Under a duct robot's deck hangs a circuit board with its leads. This part closes that space from below and comes off for service.

Datum: the underside of a flat plate, at the middle of its opening.
- Opening about 101 × 57 mm. Four M2.5 screws go up through tabs of the plate that reach into the opening, at ±30 lengthwise and ±25.5 across.
- Nuts and leads reach 49 mm lengthwise, 26 mm across and just over 8 mm down.
- A foam gasket, 1.5 thick, is stuck to the plate round the opening and round each screw, leaving 6.4 mm circles bare there. It must end up 1.0 thick, however hard the screws are tightened.
- Two tubes, 51 in diameter, run lengthwise on both sides, axes 57 from the middle and 19 down.
- Debris may scrape the underside. Dust and mist must stay out.

One per robot, 150 robots a year.

The gasket decides the form. Four stops, 6 mm across, stand 1.0 mm proud of the rim and land on the bare plate, so the foam is squeezed from 1.5 to 1.0 whatever the screws do.

A stiff rim and exact stops suit a tray milled from 6061 plate, inside first. It measures 106 × 62 with 2.5 mm walls. In place, its lower edge clears the tubes by 2 mm. On its way in and out it passes between them where they stand 63 mm apart, with only 0.5 mm to spare on each side, so it can't grow wider.

From plate to floor it is 9 mm deep inside, which clears the leads. The floor is 1.5 thick.

The screws run in lugs 11 mm wide that grow inward from the wall, so they take no outside width. Their heads sink 3.7 mm into the underside, out of reach of debris. The lower edge is chamfered and the tray anodised.

The part in CadQuery (millimetres):

```python
"""Channel cover. z = 0 is its underside; the plate's underside lies on the stops, at z = 10.5."""

import math
import cadquery as cq

CLEAR = {2: 2.4, 2.5: 2.9, 3: 3.4, 4: 4.5}  # clearance holes, ISO 273 medium
EDGE = 0.5  # lead-in and edge chamfers
REBATE = 1
POCKET_R = 3
TRAY_L, TRAY_W, TRAY_H, TRAY_R, TRAY_WALL, TRAY_FLOOR = 106, 62, 10.5, 6, 2.5, 1.5  # channel cover
TRAY_SCREWS = [(x, y) for x in (-30, 30) for y in (-25.5, 25.5)]
TRAY_LUG = 11
TRAY_STOP = 6
TRAY_SINK = 3.7


def tray_outline(height, more=0):
    return (
        cq.Workplane("XY")
        .rect(TRAY_L + 2 * more, TRAY_W + 2 * more)
        .extrude(height)
        .edges("|Z")
        .fillet(TRAY_R + more)
    )


def tray_room():
    """The room inside the channel cover's wall and screw lugs."""
    lugs = (
        cq.Workplane("XY")
        .pushPoints([(x, math.copysign(TRAY_W / 2, y)) for x, y in TRAY_SCREWS])
        .rect(TRAY_LUG, 2 * TRAY_LUG)
        .extrude(TRAY_H)
        .edges("|Z")
        .fillet(POCKET_R)
    )
    wall_y = TRAY_W / 2 - TRAY_WALL
    lug_x = max(x for x, y in TRAY_SCREWS) + TRAY_LUG / 2
    return (
        tray_outline(TRAY_H, -TRAY_WALL)
        .cut(lugs)
        .edges("|Z")
        .filter(lambda e: abs(e.Center().y) > wall_y - 0.01 and abs(e.Center().x) < lug_x + 0.01)
        .fillet(TRAY_R - TRAY_WALL)
    )


tray = (
    tray_outline(TRAY_H - REBATE)
    .faces("<Z")
    .edges()
    .chamfer(EDGE)
    .cut(tray_room().translate((0, 0, TRAY_FLOOR)))
)

# these stops set the gasket's squeeze
stops = cq.Workplane("XY").pushPoints(TRAY_SCREWS).circle(TRAY_STOP / 2).extrude(TRAY_H)
holes = cq.Workplane("XY").pushPoints(TRAY_SCREWS).circle(CLEAR[2.5] / 2).extrude(TRAY_H)
sinks = cq.Workplane("XY").pushPoints(TRAY_SCREWS).circle(5 / 2).extrude(TRAY_SINK)

result = tray.union(stops).cut(holes).cut(sinks)
```
